This part hangs a side counterweight on the frame of a reach stacker, just ahead of the steered rear wheel. Sizes are from the machine's middle and the ground.

The frame's outer face is 760 out. The weight is a steel slab of 2.2 t, 200 thick, from 765 to 1,790 out and from 400 to 1,815 up. Its rear face lies against this part. It has four through holes of 25, at 950 and 1,500 out and at 650 and 1,550 up. On top, a shelf with its underside at 1,780 needs support over its whole width, from 760 to 1,780 out; it carries part of a cast weight.

Behind, the turning tyre sweeps to within 97 of the slab's rear face and throws stones and water forwards. The tyre is 500 wide, centred 1,300 out, and 1,650 high. Allow for 1 g of braking. Two per machine, 800 a year.

Standing crosswise to the frame, one plate can do three jobs: hold the slab, prop the shelf and shield the slab from the tyre. I cut it from S355, 40 thick, and weld its inner edge to the frame. It fills the space from 500 to 1,780 up and reaches 1,715 out at the foot and 1,780 at the top, so it covers the tyre's full width. The slab's lowest 100 hang below it and stay bare, which solid steel can take.

Downwards the plate is on edge and hardly notices the load. Braking bends it flat. At 1 g the slab gives 2.2 t × 9.81 × 0.505 m = 10.9 kN m, and the plate's own mass adds 0.4 t × 9.81 × 0.494 m = 1.9 kN m. Together 12.8 kN m act on a weld line 1,280 high, which is 38 MPa. With half the thickness it would be 139 MPa.

The 40 also gives M24 bolts a full thread in the plate itself, so no nuts sit on the tyre's side. That side keeps 57 of clearance to the turning tyre. The part is symmetrical through its thickness, so one pattern serves left and right.

CAD program (build123d, mm):

```python
"""Weight bracket. Carries a side weight, and is the rear wheel's mudguard."""

import math
from build123d import *

FRONT = Plane.XZ
CUT = Mode.SUBTRACT


def grid(us, vs):
    return [(u, v) for u in us for v in vs]


def sized(spots, d):
    return [(u, v, d) for u, v in spots]


def trace(corners):
    """Draws a closed line through corners (u, v) or (u, v, radius)."""
    spots, arcs = [Vector(*c[:2]) for c in corners], []
    for k, (spot, corner) in enumerate(zip(spots, corners)):
        r = corner[2] if len(corner) > 2 else 0
        back, ahead = (spots[k - 1] - spot).normalized(), (spots[(k + 1) % len(spots)] - spot).normalized()
        half = math.acos(max(-1, min(1, back.dot(ahead)))) / 2
        leg = r / math.tan(half) if r else 0
        arcs.append((spot + back * leg, spot + ahead * leg))
        if r:
            ThreePointArc(arcs[-1][0], spot + (back + ahead).normalized() * (r / math.sin(half) - r), arcs[-1][1])
    for (_, a), (b, _) in zip(arcs, arcs[1:] + arcs[:1]):
        if (b - a).length > 1e-6:
            Line(a, b)


def outline(plane, corners, holes=(), windows=()):
    """A sketch: corners, or a diameter, less round holes (u, v, d) and windows."""
    with BuildSketch(plane) as sketch:
        if not isinstance(corners, list):
            Circle(corners / 2)
        for line, mode in [(corners, Mode.ADD)] * isinstance(corners, list) + [(window, CUT) for window in windows]:
            with BuildLine():
                trace(line)
            make_face(mode=mode)
        for u, v, d in holes:
            with Locations((u, v)):
                Circle(d / 2, mode=CUT)
    return sketch.sketch


DECK = 1800
BELLY = 500
BEAM_OUT = 760
TAIL_T = 40
SIDE_WEIGHT_BOLTS = grid([950, 1500], [650, 1550])

with BuildPart() as part:
    extrude(outline(FRONT, [(BEAM_OUT, BELLY), (1715, BELLY), (1780, DECK - 20), (BEAM_OUT, DECK - 20)], sized(SIDE_WEIGHT_BOLTS, 24)), TAIL_T / 2,
        both=True)

result = part.part
```
